- Carries one finger of a robot hand, so that the finger is built on the bench and slid into the palm. 400 a year.
- Datum: the knuckle pin; x toward the back of the hand, z toward the wrist, mm.
- Three fixed pins, 2 across, run across the finger: knuckle (0, 0), link (−4.25, 4.25), actuator tail (8.5, 55.5).
- Between its sides: a finger root 12.5 wide that curls 90 degrees toward −x, and an actuator 12 x 12 x 40 that swings about its tail.
- The actuator pushes with 100 N, 190 N at peak.
- Palm sleeve: 16.4 wide, x −7 to 12.5, and closed at z 59.5. It starts at z 13; below that the palm is open in front and behind. A groove 12.8 wide runs on from x 12.5 to 16.2, where the actuator swings. Two 2.2 mm tapping screws enter through the sleeve's floor, at x −7, at z 17.5 and 42.5.
- Indoors, dry.

All three pins have to stay parallel and at fixed distances under the actuator's force. A channel bent from 1.5 aluminium sheet does this in one light piece. At the peak, the tail pin presses on each side with 190 / (2 x 2 x 1.5) = 32 MPa, the knuckle pin with about 50.

It is 16 wide outside and 13 inside. That leaves 0.25 a side for the finger root, 0.5 for the actuator and 0.2 in the sleeve.

The web runs only from z 12 to 48. Below it the sides stand free, so the finger can curl. Above it the actuator's tail stays open.

The blank is laser-cut and bent with an inside radius of 1.5. The pin holes are reamed to 1.98 after bending, through both sides at once, so they line up and grip the pins. Two 1.7 pilots in the web take the tapping screws. Tumbling removes the burrs before black anodising.

The model, in CadQuery:

```python
"""Finger frame. A bent channel that carries the three fixed pins of a finger, which is built on the bench and slides into the palm as one."""

import cadquery as cq

CRANK = 4.25
PIN_D = 2
PUSHER_EYE = (8.5, 55.5)
CHANNEL_W, CHANNEL_T, CHANNEL_X, CHANNEL_WEB, CHANNEL_SCREWS, CHANNEL_PILOT = 16, 1.5, -7, (12, 48), (17.5, 42.5), 1.7  # a finger's frame

PIN_PRESS = PIN_D - 0.02
ANCHOR = (-CRANK, CRANK)


def channel_side():
    """One side of a finger's frame, from the end of its bend."""
    x, (z0, z1), (eye_x, eye_z) = CHANNEL_X + 2 * CHANNEL_T, CHANNEL_WEB, PUSHER_EYE
    corners = [(x, z0), (x + 1.5, z0), (x + 1.5, z0 - 2), (-7.4, 7), (-7.4, 1.5), (-2, -4), (3, -4), (eye_x + 3.5, 12),
               (eye_x + 3.5, eye_z + 3.5), (eye_x - 3.5, eye_z + 3.5), (x + 1.5, z1), (x, z1)]
    return (
        cq.Workplane("XZ", origin=(0, half, 0))
        .polyline(corners).close()
        .extrude(CHANNEL_T)
        .edges(cq.selectors.NearestToPointSelector((eye_x + 3.5, half - CHANNEL_T / 2, 12))).fillet(8)
        .edges("|Y and <X").fillet(2)
        .edges("|Y and <Z").fillet(3)
        .edges("|Y and >Z").fillet(3)
    )


half, bend = CHANNEL_W / 2, 2 * CHANNEL_T
web_z, web_h = CHANNEL_WEB[0], CHANNEL_WEB[1] - CHANNEL_WEB[0]


def web(inset):
    """A block with the bend's rounding, which ends within the sides."""
    return (
        cq.Workplane("XY", origin=(CHANNEL_X + inset, 0, web_z))
        .box(bend + 1.5 - inset, CHANNEL_W - 2 * inset, web_h, centered=(False, True, False))
        .edges("|Z and <X").fillet(bend - inset)
    )


side = channel_side()
pins = (
    cq.Workplane("XZ", origin=(0, half, 0))
    .pushPoints([(0, 0), ANCHOR, PUSHER_EYE])
    .circle(PIN_PRESS / 2)
    .extrude(CHANNEL_W)
)
screws = (
    cq.Workplane("YZ")
    .pushPoints([(0, z) for z in CHANNEL_SCREWS])
    .circle(CHANNEL_PILOT / 2)
    .extrude(-10)
)

result = (
    web(0)
    .cut(web(CHANNEL_T))
    .union(side)
    .union(side.mirror("XZ"))
    .cut(pins)
    .cut(screws)
)
```
